- Outer shell of a foam cannon: foam forms inside it and leaves at the front.
- Datum: the shell's axis and its rear edge.
- Two flat discs of 333.4 mm diameter are welded inside, one flush with the rear edge, one with its back 367 mm ahead.
- The muzzle's rubber rim seats 582 mm from the rear edge.
- Outside bands and beads are made to suit this part, and welded on.
- A stay, also used as a handle, is held by one M6 screw at the top and one at the bottom, 12 mm from the rear edge. Their nuts, DIN 929 M6, are welded inside the shell.
- Carries itself and its fittings, about 11 kg; no water pressure.
- Water, foam, heat, and full view of the user.
- 60 a year.

With no pressure inside, the shell needs only enough stiffness for handling and enough thickness for welding. It is 304 sheet, 1.2 mm thick, which resists foam solution without paint and can be polished.

A laser-cut blank is rolled to a 333.6 mm bore and closed by one lengthwise TIG seam. The bore leaves 0.1 mm round the inner discs, so they locate themselves and can be welded without filling a gap. The shell weighs about 1,052 × 582 × 1.2 mm³ × 7.9 g/cm³ = 5.8 kg; 2 mm sheet would bring it to 9.7 kg, all of it hanging ahead of the tilt axis.

Its length is 582 mm, with square ends. The only openings are two 8.1 mm holes for the stay's screws, 12 mm from the rear edge, where the disc beside them keeps the thin wall round. They take the 8 mm pilots of the weld nuts, with 0.1 mm to spare. A screw's usual 6.6 mm clearance hole would be 1.4 mm too small for the pilots, and the nuts couldn't seat on the wall.

CAD program (build123d, mm):

```python
"""Barrel."""

from build123d import *

WELD_NUT_HOLE = 8.1  # takes the 8 mm pilot of a DIN 929 M6 weld nut
BARREL_AT = 190
BARREL_L = 582
BARREL_D = 336
BARREL_T = 1.2
REAR_BAND = 24
HOOP_D = 16
HOOP_R = BARREL_D / 2 + BARREL_T + HOOP_D / 2
HOOP_EYE = BARREL_AT + REAR_BAND / 2


def outline(points, plane=Plane.XY):
    """A closed sketch. A third value rounds that corner."""
    with BuildSketch(plane) as sketch:
        flat = [p[:2] for p in points]
        Polygon(*(flat if sum(a[0] * b[1] - b[0] * a[1] for a, b in zip(flat, flat[1:] + flat[:1])) > 0 else flat[::-1]), align=None)
        for x, y, radius in (p for p in points if len(p) > 2):
            fillet(sketch.vertices().sort_by_distance((x, y, 0))[0], radius)
    return sketch.sketch


def discs(points, d, plane=Plane.XY):
    with BuildSketch(plane) as sketch:
        with Locations(*points):
            Circle(d / 2)
    return sketch.sketch


def drill(plane, points, d, depth):
    extrude(discs(points, d, plane), -depth, mode=Mode.SUBTRACT)


BARREL_BORE = BARREL_D - 2 * BARREL_T
ROLLED_SWEEP = 359.95
HOOP_HOLES = [Plane((0, s * HOOP_R, HOOP_EYE - BARREL_AT), (1, 0, 0), (0, s, 0)) for s in (1, -1)]


def rolled(bore, length):
    """A rolled shell, from its rear edge at z = 0, with its seam at -X; +Y is the top."""
    revolve(outline([(-bore / 2, 0), (-bore / 2 - BARREL_T, 0), (-bore / 2 - BARREL_T, length), (-bore / 2, length)], Plane.XZ), Axis.Z, ROLLED_SWEEP)


with BuildPart() as barrel:
    rolled(BARREL_BORE, BARREL_L)
    for seat in HOOP_HOLES:
        drill(seat, [(0, 0)], WELD_NUT_HOLE, 20)

result = barrel.part
```
